This box closes the cable opening at the back of a robot's base and carries the plate with its socket. Positions are from the centre of the four threads in the base's flat rear face, right and up.

- Base: four M6 threads at (±99, ±49); opening 172 x 70, centred 5 below the datum.
- Rear plate: 284 x 146 x 4, centred, on eight M4 screws at (±134, ±66) and (±45, ±66), with a foam seal pressed to 1 mm.
- Cable gland at (-52, -9): 56 hole, 78 flange, four M4 on a 68 circle; its body reaches 20 into the box.
- Earth terminal: M5 at (-4, -44).
- A 12 mm cable bundle turns aside behind the gland and back into the socket, which reaches 6 inside the plate. Least bend radius: 37.
- A steel stop on the base, 84 wide, starts 39 above the datum and stands out 41 with its screws. It stays outside the box.
- Splashes and dust, IP54. 500 a year.

The shape flares from the base to a wider plate and has to step round the stop, so I cast it in A356 in sand, round one core. Folded sheet would need many welded seams.

The cable sets the depth. Two bends of 37 mm take 74 mm; with an 8 mm wall, 20 mm of gland and 6 mm of socket that makes 108, and I give it 113 mm. The walls are 5 mm with 1° of draft. The front flange is 10 mm thick, thinned to 8 under the gland and the earth terminal to give both a flat seat.

A recess in the roof clears the stop: its floor lies about 1.5 mm under the stop and its end 3 mm behind the screw heads. The four M6 screws go in from inside, through the 254 x 110 rear opening, and each has a seat for a small O-ring. The rear rim is 13 mm thick for blind M4 threads, and a rebate 1 mm deep holds the foam.

The part in FreeCAD (millimetres):

```python
"""Connector box. The brief's datum, the centre of the four threads in the base's rear face, is at (204, 0, 79). x points out of that face, y to the right and z up."""

import math

import FreeCAD as App
import Part
from FreeCAD import Vector

DRAFT, BLEND = 1, 3
PITCH = {3: 0.5, 4: 0.7, 5: 0.8, 6: 1, 8: 1.25, 10: 1.5, 12: 1.75, 16: 2}
CLEAR = {3: 3.4, 4: 4.5, 5: 5.5, 6: 6.6, 8: 9, 10: 11, 12: 13.5, 16: 17.5}


def polar(r, angle):
    return r * math.cos(math.radians(angle)), r * math.sin(math.radians(angle))


def circle_of(pcd, count, start=0):
    return [polar(pcd / 2, start + 360 * k / count) for k in range(count)]


def corners(width, height, u=0, v=0):
    return [(u + i * width / 2, v + j * height / 2) for i, j in ((1, 1), (-1, 1), (-1, -1), (1, -1))]


def oblong(x, z, width, height, radius):
    """A rounded rectangle square to x, centred on (x, 0, z)."""
    arcs = []
    for k, (u, v) in enumerate(corners(width - 2 * radius, height - 2 * radius)):
        turns = [polar(radius, 90 * k + angle) for angle in (0, 45, 90)]
        arcs.append([Vector(x, u + du, z + v + dv) for du, dv in turns])
    edges = []
    for arc, following in zip(arcs, arcs[1:] + arcs[:1]):
        edges.append(Part.Arc(*arc).toShape())
        edges.append(Part.LineSegment(arc[2], following[0]).toShape())
    return Part.Wire(edges)


def loft(rows):
    """A ruled solid through oblongs, with its top and its bottom each in one plane."""
    wires = [oblong(*row) for row in rows]
    faces = [f for f in Part.makeLoft(wires, True, True).Faces if abs(f.CenterOfMass.y) > 1]
    faces += [Part.Face(wires[0]), Part.Face(wires[-1])]
    for side in (-1, 1):
        right = [Vector(x, width / 2 - radius, z + side * height / 2) for x, z, width, height, radius in rows]
        left = [Vector(p.x, -p.y, p.z) for p in reversed(right)]
        faces.append(Part.Face(Part.makePolygon(right + left + right[:1])))
    skin = Part.makeCompound(faces)
    skin.sewShape()
    return Part.Solid(skin.Shells[0])


def rods(x, at, d, depth):
    """Cylinders that reach from x back to x - depth. at: y and z from the middle of the neck."""
    return [Part.makeCylinder(d / 2, depth, Vector(x - depth, u, NECK_MIDDLE + v), Vector(1, 0, 0)) for u, v in at]


GASKET = 1
GLAND_HOLE = 56
GLAND_FLANGE = (78, 6)
GLAND_BOLTS = circle_of(68, 4, 45)
NECK_FACE = 204
NECK_WIDTH = 228
NECK_MIDDLE = 79
NECK_TAPS = corners(198, 98)
SLOPE = math.tan(math.radians(DRAFT))
BOX_FLARE, BOX_REAR, BOX_WIDTH, BOX_HEIGHT, BOX_WALL, BOX_FLANGE = 231, 317, 284, 146, 5, 10
BOX_RIM, BOX_OPENING, BOX_REBATE = 13, (254, 110, 6), (270, 124, 12)  # width, height, corner
BOX_TAPS = corners(268, 132) + corners(90, 132)
BOX_RECESS, BOX_RECESS_FLOOR = ((231, 88), (248, 76)), 117  # round the steel stop on the base and its screws: x and width
GLAND_AT, BOX_FRONT_WALL = (-52, -9), 8
GLAND_TAPS = [(GLAND_AT[0] + u, GLAND_AT[1] + v) for u, v in GLAND_BOLTS]
LUG_AT = (-4, -44)


def box_shell(inset, front, rear):
    rows = ((front, NECK_WIDTH + inset), (max(front, NECK_FACE) + 2, NECK_WIDTH + inset), (BOX_FLARE + inset / 2, BOX_WIDTH), (rear, BOX_WIDTH))
    narrow = lambda x: 2 * (inset + SLOPE * (BOX_REAR - x))
    return loft([(x, NECK_MIDDLE, width - narrow(x), BOX_HEIGHT - narrow(x), 4) for x, width in rows])


def box_recess(wall):
    (knee, wide), (end, narrow) = BOX_RECESS
    rows = ((NECK_FACE - 10, wide + 2), (knee + wall / 2, wide), (end + wall, narrow))
    floor = lambda x: BOX_RECESS_FLOOR - wall + SLOPE * (x - end)
    return loft([(x, floor(x) + BOX_HEIGHT / 2, width + 2 * wall, BOX_HEIGHT, BLEND + wall) for x, width in rows])


def box_body():
    return box_shell(0, NECK_FACE, BOX_REAR).cut(box_recess(0))


def box_room():
    front, rear = NECK_FACE + BOX_FLANGE, BOX_REAR - BOX_RIM
    room = box_shell(BOX_WALL, front, rear)
    ends = [e for e in room.Edges if min(abs(e.CenterOfMass.x - front), abs(e.CenterOfMass.x - rear)) < 1e-3]
    room = room.makeFillet(2, ends)
    room = room.cut(box_recess(BOX_WALL))
    opening = Part.Face(oblong(BOX_REAR - 20, NECK_MIDDLE, *BOX_OPENING)).extrude(Vector(45, 0, 0))
    return room.fuse(opening)


box = box_body().cut(box_room())
rebate = Part.Face(oblong(BOX_REAR - GASKET, NECK_MIDDLE, *BOX_REBATE)).extrude(Vector(GASKET, 0, 0))
box = box.cut(rebate)

inside = NECK_FACE + BOX_FLANGE
spot_floor = NECK_FACE + BOX_FRONT_WALL
spot_depth = BOX_FLANGE - BOX_FRONT_WALL
ring_depth = 1.15
tap_depth = 9
tap_core = round(4 - PITCH[4] + 0.01, 1)

for holes in (
    rods(inside, NECK_TAPS, CLEAR[6], BOX_FLANGE),
    rods(NECK_FACE + ring_depth, NECK_TAPS, 10.5, ring_depth),
    rods(BOX_REAR, BOX_TAPS, 4, tap_depth),
    rods(BOX_REAR - tap_depth, BOX_TAPS, tap_core, 3 * PITCH[4]),
    rods(inside, [GLAND_AT], GLAND_FLANGE[0] + 2, spot_depth),
    rods(spot_floor, [GLAND_AT], GLAND_HOLE, BOX_FRONT_WALL),
    rods(spot_floor, GLAND_TAPS, 4, BOX_FRONT_WALL),
    rods(inside, [LUG_AT], 16, spot_depth),
    rods(spot_floor, [LUG_AT], 5, BOX_FRONT_WALL),
):
    box = box.cut(holes)

result = box
Part.show(result)
```
